- A person of up to 150 kg (1,500 N) stands on this piece of a weighing scale.
- On top lies a glued mat, 266 x 362 mm, which needs a flat bed.
- Underneath, two lengthwise rails are welded with their inner faces 112 mm either side of the centre line. Five cross ribs run between them, 80 mm apart.
- Four M6 studs are welded underneath, 70 mm to each side and 149 mm to each end of the centre.
- The scale's base below is 272 mm wide, and its deck lies 27 mm under the top face. The platform floats and must touch neither.
- It should hide the ribs, which are 20 mm deep, from the side.
- Wiped daily; 2,000 a year.

Rails and ribs carry the person, so the platform itself can be a shallow tray of 2 mm DC01 sheet: laser cut, folded on four sides and welded at the corners. No press tool is needed.

It measures 380 x 290 mm. The bends have a 4 mm outside radius, which leaves 372 x 282 mm flat, enough for the mat with 5 mm or more to spare all round.

The skirts are 22 mm high. They hide the ribs, stiffen the edges and stop 5 mm above the deck. Inside they are 286 mm apart, 7 mm clear of the base on each side. Two opposite skirts cover the ends of the others, so each corner has a lap to weld. The corners have small reliefs where the bends stop. White powder coat follows welding.

The part in CadQuery (millimetres):

```python
"""Platform. Top side down, as it is folded."""

from math import sqrt
import cadquery as cq

BASE_T = 2
PLATFORM_W = 290
PLATFORM_L = 380
SKIRT = 22


def flange(x, t, height, bend, wall):
    """A flange folded up at x, with the lengths of its bend and of its wall along Y."""
    r = 2 * t  # outside of the bend
    s = sqrt(0.5)
    section = (
        cq.Workplane("XZ")
        .moveTo(x - r, 0)
        .threePointArc((x - r + r * s, r - r * s), (x, r))
        .lineTo(x, height)
        .lineTo(x - t, height)
        .lineTo(x - t, r)
        .threePointArc((x - r + t * s, r - t * s), (x - r, t))
        .close()
        .extrude(bend / 2, both=True)
    )
    upright = (
        cq.Workplane("XY")
        .box(t, wall, height - r, centered=(False, True, False))
        .translate((x - t, 0, r))
    )
    return section.union(upright)


x, y = PLATFORM_W / 2, PLATFORM_L / 2
floor_w, floor_l = PLATFORM_W - 4 * BASE_T, PLATFORM_L - 4 * BASE_T

# the bend stops short: corner relief
side = flange(x, BASE_T, SKIRT, floor_l - BASE_T, floor_l + 2 * (BASE_T - 0.2))
# the end flanges cover their neighbours' ends
end = flange(y, BASE_T, SKIRT, floor_w - BASE_T, PLATFORM_W)

result = (
    cq.Workplane("XY")
    .box(floor_w, floor_l, BASE_T, centered=(True, True, False))
    .union(side)
    .union(side.rotate((0, 0, 0), (0, 0, 1), 180))
    .union(end.rotate((0, 0, 0), (0, 0, 1), 90))
    .union(end.rotate((0, 0, 0), (0, 0, 1), -90))
)
```
